A pump circulates hot pure water through an electrolyser test station. This line feeds it from the bottom of the oxygen separator, which hangs above and in front of it.

- Both ends enter twin-ferrule fittings for 20 mm tube. Each takes in 18 mm of straight, round tube.
- Upper end: the datum, in a fitting that points straight down.
- Lower end: 338 mm below the datum and 116 mm to the rear, in a fitting on the pump that points forward. There is no sideways offset.
- The separator is mounted first. The pump is then pushed onto the tube from the rear.
- Flow up to 30 L/min, under 2.5 m/s, with little loss ahead of the pump.
- 40 bar inside; water with dissolved oxygen at up to 95 °C. Clean for oxygen.
- The maker has one former for 20 mm tube, with a centre-line radius of 50 mm.
- 40 a year.

Both fittings lie in one upright plane and face ways that are square to each other, so a single 90° bend joins them. That is the least a suction line can have, and it leaves the lower end pointing straight rearward for the pump to slide on.

The tube is 316L, 20 x 1.5 mm, bent on a CNC bender, degreased for oxygen and passivated, and it stays capped until it is fitted. Hot pure water with oxygen in it would rust plain steel and foul the loop. Passivating alone doesn't take off the bending oil, which could burn in the separator's oxygen at 40 bar.

- **Bore, 17 mm:** 30 L/min is 500 cm³/s through 2.27 cm², or 2.2 m/s.
- **Wall, 1.5 mm:** the hoop stress is 4 x 17 / 3 = 23 MPa, which leaves plenty for the thinning on the outside of the bend.
- **Radius, 50 mm:** the one former for this size.
- **Straight ends:** 338 - 50 = 288 mm above the bend and 116 - 50 = 66 mm behind it. The shorter one still has 48 mm outside the fitting, so the ferrules grip round tube.

The part in FreeCAD (millimetres):

```python
"""Suction tube."""

import FreeCAD as App
import Part
from FreeCAD import Vector

X, Y, Z = Vector(1, 0, 0), Vector(0, 1, 0), Vector(0, 0, 1)

BASE_Z = 150
TUBE = 40
WATER = 20  # tube diameter
TUBE_WALL, BEND_RADIUS = 1.5, 50
PANEL_Y = 540
STANDOFF = 110
PLANT_Y = PANEL_Y + STANDOFF
SEPARATOR_FOOT = Vector(880, PLANT_Y, 700)  # middle of its bottom face
PUMP_PLATE_T = 8
PUMP_FLOOR_Z = BASE_Z + 2 * TUBE + PUMP_PLATE_T
PUMP_HEIGHT = 100
PUMP_AT = Vector(SEPARATOR_FOOT.x, 790, PUMP_FLOOR_Z + PUMP_HEIGHT)  # middle of the suction face

inner = 24  # tube's seat from the port's face
points = [SEPARATOR_FOOT - Z * inner, Vector(PUMP_AT.x, PLANT_Y, PUMP_AT.z), PUMP_AT - Y * inner]
points = [p - points[0] for p in points]


def rod(radius):
    """A solid round bar along the centre line."""
    start, corner, end = points
    bend_start = corner + Z * BEND_RADIUS
    bend_end = corner + Y * BEND_RADIUS
    drop = Part.makeCylinder(radius, (bend_start - start).Length, start, -Z)
    disc = Part.Face(Part.Wire(Part.makeCircle(radius, bend_start, Z)))
    bend = disc.revolve(bend_start + Y * BEND_RADIUS, X, 90)
    run = Part.makeCylinder(radius, (end - bend_end).Length, bend_end, Y)
    return drop.multiFuse([bend, run])


result = rod(WATER / 2).cut(rod(WATER / 2 - TUBE_WALL))
Part.show(result)
```
